A fork's damper needs a rod to carry its piston and house the rebound adjuster; 1,000 a year. Datum: the rod's foot, on the leg's floor.

- Foot: a hollow M8 screw enters 15 mm. A 3 mm hexagon stem passes through it and up the rod.
- Guide: a 14 mm bush and an O-ring, 140 mm of sliding.
- Top: the piston has an M10 × 1 stud reaching 12 mm into the rod, with a 6 mm orifice through it. The piston and its shim stand 10 mm above the rod.
- Needle: seats on the stud's end. From there down it has an O-ring at 11.3 mm (8.8 mm across when free, for an 8.3 mm bore), a shoulder at 14 mm, then an M7 × 0.5 thread to 26 mm. It must open by 3 mm, then stop.
- At full extension the seal head reaches 201.5 mm; at full compression the base valve comes down to 215.5 mm.

Rebound oil must enter between stud and needle. Tension: 4.4 kN.

The length is boxed in. At 203 mm the rod's top clears the seal head by 1.5 mm at full extension, and the piston clears the base valve by 2.5 mm at full compression.

The rod is 7075-T6, turned, drilled and anodised, 13.95 mm across. A 6 mm bore passes the stem. From the top the bore steps down: M10 × 1 for the piston, a 9 mm chamber, an 8.3 mm bore for the needle's O-ring, then M7 × 0.5. The O-ring passes the chamber freely and enters its bore over a 1.2 mm taper. The step 29 mm down stops the needle's shoulder after 3 mm of opening.

A 5 mm hole drilled right across, 16.5 mm from the top, lets the oil in. It is the weakest section, with about 64 mm² left: 4,400 / 64 = 69 MPa. Its edges are rounded in polishing, because they run past a bush and would otherwise cut it.

CAD program (OpenSCAD, mm):

```openscad
// Damper rod.

$fn = 96;

PLAY = 0.05;
FOOT_D = 8;
FOOT_PITCH = 1.25;
FOOT_TAPPED_L = 18;
FOOT_DRILLED_L = 22;
DAMPER_D = 14;
DAMPER_L = 203;
DAMPER_BORE = 6;
STUD_D = 10;
STUD_PITCH = 1;
STUD_PLAIN = 2;
STUD_CLEAR_D = 10.5;
STUD_TAPPED_L = 13.5;
CHAMBER_DEPTH = 20;
BLEED_D = 5;
BLEED_DEPTH = 16.5;
NEEDLE_THREAD = 7;
NEEDLE_PITCH = 0.5;
NEEDLE_TAPPED_DEPTH = 42;
NEEDLE_CORE_DEPTH = 44;
NEEDLE_BORE = 8.3;
LEAD_IN_L = 1.2;
STEP_DEPTH = 29;
DRILL_POINT = 0.3;  // of the diameter, at 118 degrees
FOOT_CHAMFER = 0.8;
TOP_CHAMFER = 0.2;
eps = 0.01;

top = DAMPER_L;
chamber = STUD_D - STUD_PITCH;
foot_core = round((FOOT_D - FOOT_PITCH) * 10) / 10;

// Half profiles, with the rod's axis along y
module taper(d0, z0, d1, z1) {
    polygon([[0, z0], [d0 / 2, z0], [d1 / 2, z1], [0, z1]]);
}

module hole(d, z0, z1) {
    translate([-eps, z0]) square([d / 2 + eps, z1 - z0]);
}

module blank() {
    r = (DAMPER_D - PLAY) / 2;
    polygon([
        [0, 0], [r - FOOT_CHAMFER, 0], [r, FOOT_CHAMFER],
        [r, top - TOP_CHAMFER], [r - TOP_CHAMFER, top], [0, top]
    ]);
}

module rod() {
    rotate_extrude() difference() {
        blank();
        hole(DAMPER_BORE, -eps, top + eps);

        // foot thread
        hole(FOOT_D, -eps, FOOT_TAPPED_L);
        hole(foot_core, -eps, FOOT_DRILLED_L);
        taper(foot_core, FOOT_DRILLED_L, 0, FOOT_DRILLED_L + DRILL_POINT * foot_core);

        for (h = [
            [STUD_CLEAR_D, STUD_PLAIN],
            [STUD_D, STUD_TAPPED_L],
            [chamber, CHAMBER_DEPTH],
            [NEEDLE_BORE, STEP_DEPTH],
            [NEEDLE_THREAD, NEEDLE_TAPPED_DEPTH],
            [NEEDLE_THREAD - NEEDLE_PITCH, NEEDLE_CORE_DEPTH]
        ])
            hole(h[0], top - h[1], top + eps);
        taper(chamber, top - CHAMBER_DEPTH, NEEDLE_BORE, top - CHAMBER_DEPTH - LEAD_IN_L);  // lead-in for the needle's O-ring
    }
}

module bleed() {
    translate([0, 0, top - BLEED_DEPTH])
        rotate([0, 90, 0])
            cylinder(d = BLEED_D, h = 2 * DAMPER_D, center = true);
}

difference() {
    rod();
    bleed();
}
```
